- Job: turns air pressure into a push on a hardened cone in a small gripper. Datum: the middle of the crown, lengths downward.
- Bore: 16 mm, hard-anodised aluminium, greased. The crown rests on its roof when vented; stroke 4 mm.
- Seal: bought cup seal 16 x 10, 2.55 high, lips toward the crown.
- Cone: its flat face, 15 mm across, sits 6 mm below the crown. It has a pilot bore 8 mm wide and 1.5 deep, then M4 thread down to 8.5 below that face. The cone's far end is guided separately.
- Load: 161 N at 8 bar, and small side loads from unequal jaws.
- Assembly: joined to the cone with 1 N m. Only the crown can be reached by a key.
- Quantity: 500 a year.

Brass runs well on hard-anodised aluminium and turns quickly, so lands, groove, hub and stud all come from one chucking and share one axis.

With 6 mm of length, the 3 mm seal groove sits high, under a 0.9 mm top land. That leaves 2.1 mm below the seal to bear side loads. The 15.9 mm lands have 0.1 mm of play in the bore.

A 7.97 mm hub centres the cone, so the M4 stud only has to clamp. Air pushes piston and cone together and doesn't load the thread. Tightening does: 1 N m / (0.2 × 4 mm) is about 1,250 N, or 165 MPa in the stud's 3.1 mm relief. A 4 mm hexagon socket, broached 3 mm deep in the crown, takes the key.

CAD program (build123d, mm):

```python
"""Piston. Origin: the middle of the crown."""

from build123d import *

BORE_D = 16
LEAD = 0.3  # lead-in of bores and shaft ends
THREAD_CHAMFER = 0.7
PISTON_D, PISTON_H, TOP_LAND = 15.9, 6, 0.9  # the long land under the seal bears side loads
GROOVE_D, GROOVE_W = 10, 3  # for a 16 x 10 pneumatic cup seal
PISTON_KEY_AF, PISTON_KEY_DEPTH, PISTON_KEY_DRILL_L = 4, 3, 4  # socket in the crown for a hexagon key to ISO 2936
PILOT_D = 8
HUB_PLAY = 0.03
HUB_H = 1.2
M4, M4_PITCH = 4, 0.7
STUD_L, STUD_RELIEF_D, STUD_RELIEF_W = 6, 3.1, 1.1
KEY_PLAY = 0.05
HUB_D = PILOT_D - HUB_PLAY
UP, DOWN = (Align.CENTER, Align.CENTER, Align.MIN), (Align.CENTER, Align.CENTER, Align.MAX)


def ring(outside, bore, height):
    with BuildPart() as part:
        with BuildSketch():
            Circle(outside / 2)
            Circle(bore / 2, mode=Mode.SUBTRACT)
        extrude(amount=height)
    return part.part


def key_socket(across_flats, depth, drilled):
    """The room of a broached hexagon socket and its pilot hole, from the origin along +Z."""
    with BuildPart() as socket:
        with BuildSketch():
            RegularPolygon((across_flats + KEY_PLAY) / 2, 6, major_radius=False)
        extrude(amount=depth)
        Cylinder(across_flats / 2, drilled, align=UP)
    return socket.part


with BuildPart() as piston:
    Cylinder(PISTON_D / 2, PISTON_H, align=DOWN)
    chamfer(piston.edges().filter_by(GeomType.CIRCLE), LEAD)
    Cylinder(HUB_D / 2, PISTON_H + HUB_H, align=DOWN)
    chamfer(piston.edges().sort_by(Axis.Z)[0], LEAD)
    with Locations((0, 0, -PISTON_H - HUB_H)):
        Cylinder(STUD_RELIEF_D / 2, STUD_RELIEF_W, align=DOWN)
        with Locations((0, 0, -STUD_RELIEF_W)):
            Cylinder(M4 / 2, STUD_L - STUD_RELIEF_W, align=DOWN)
    chamfer(piston.edges().sort_by(Axis.Z)[0], THREAD_CHAMFER * M4_PITCH)
    with Locations((0, 0, -TOP_LAND - GROOVE_W)):
        add(ring(BORE_D, GROOVE_D, GROOVE_W), mode=Mode.SUBTRACT)
    add(key_socket(PISTON_KEY_AF, PISTON_KEY_DEPTH, PISTON_KEY_DRILL_L), rotation=(180, 0, 0), mode=Mode.SUBTRACT)

result = piston.part
```
